Background: a motor's front ball bearing, 40 x 80 x 18, locates the rotor. Its outer ring must be clamped against a shoulder in an aluminium hub. Measure from the bearing's rear face.
- Hub: 80 mm bore, 104 mm outside, ending 1.7 mm beyond the bearing; 1.6 to 1.92 mm with the hub's ±0.1 mm and a bearing up to 0.12 mm narrow.
- Four M5 screws come through the hub from the front, on a 90 mm circle, and reach 10.5 mm past the bearing.
- A 48 mm shaft turns through the middle and starts level with the bearing's face. Inner ring and bearing seal must stay free.
- Winding heads leave 118 mm across.
- Axial load up to 300 N.
- The clamp must act on the ring, whatever the tolerances.
- 2,000 a year.

The screws come from the front, so this piece is also their nut. Steel gives sound M5 threads in 7 mm of flange; free-cutting 11SMnPb30, turned from thick tube, is quick to machine and tap.

A pilot 79.8 mm across and 2 mm long enters the hub's bore and presses on the outer ring. The hub ends 1.7 mm behind the bearing, so at nominal sizes 0.3 mm stays open under the flange and the full screw force goes into the ring. Tolerances can make that 1.7 mm 1.92 mm, and a pilot turned to the general ±0.1 mm may be only 1.9 mm long; the flange would then land on the hub and leave the ring 0.02 mm loose. The drawing must therefore hold the pilot's length to 2.0 to 2.1 mm before the cap is made: the pilot then always meets the ring first, with at least 0.08 mm still open under the flange. It must also hold the pilot's diameter to 79.7 to 79.9 mm: the general tolerance at this size is ±0.3 mm, and a pilot of 80.1 mm would not enter the 80 mm bore.

Inside, a recess 72 mm across and 6 mm deep keeps clear of the inner ring and seal. Behind it a 3 mm lip closes in to 49 mm, which leaves 0.5 mm round the turning shaft.

The flange is 104 mm across like the hub, well inside the winding heads. The tapped holes go right through, as the screws reach 1.5 mm beyond the cap.

The model, in build123d:

```python
"""Bearing cap."""

from math import cos, radians, sin
from build123d import *

LEAD_IN = 0.5
HUB_CIRCLE = 90
HUB_R = 52
FRONT_BEARING = (40, 80, 18)
CAP_PILOT = 2
CAP_T = 7
CORE_SEAT_D = 48


def polar(radius, angle):
    return radius * cos(radians(angle)), radius * sin(radians(angle))


def outline(points, plane=Plane.XY):
    """A sketch through the points, with the corners rounded that have a radius."""
    with BuildSketch(plane) as sketch:
        with BuildLine():
            Polyline(*[p[:2] for p in points], close=True)
        make_face()
        for x, y, radius in (p for p in points if len(p) > 2):
            fillet(sketch.vertices().sort_by_distance((x, y, 0))[0], radius)
    return sketch.sketch


def section(points):
    return outline(points, Plane.XZ)


HUB_SCREWS = [polar(HUB_CIRCLE / 2, 45 + 90 * k) for k in range(4)]
RELIEF_R = 36


def step_up(r, z, way, chamfer_size=LEAD_IN):
    """The chamfered start of an outside diameter."""
    return [(r - chamfer_size, z), (r, z + way * chamfer_size)]


CAP_BORE_R, CAP_PILOT_R = CORE_SEAT_D / 2 + 0.5, FRONT_BEARING[1] / 2 - 0.1
CAP_OUTSIDE = [*step_up(CAP_PILOT_R, 0, 1), (CAP_PILOT_R, CAP_PILOT), *step_up(HUB_R, CAP_PILOT, 1), (HUB_R, CAP_PILOT + CAP_T)]
CAP_INSIDE = [(RELIEF_R, 0), (RELIEF_R, CAP_PILOT + 4), (CAP_BORE_R, CAP_PILOT + 4), (CAP_BORE_R, CAP_PILOT + CAP_T)]

with BuildPart() as cap:
    revolve(section(CAP_OUTSIDE + CAP_INSIDE[::-1]), Axis.Z)
    with Locations(*HUB_SCREWS):
        Hole(5 / 2)

result = cap.part
```
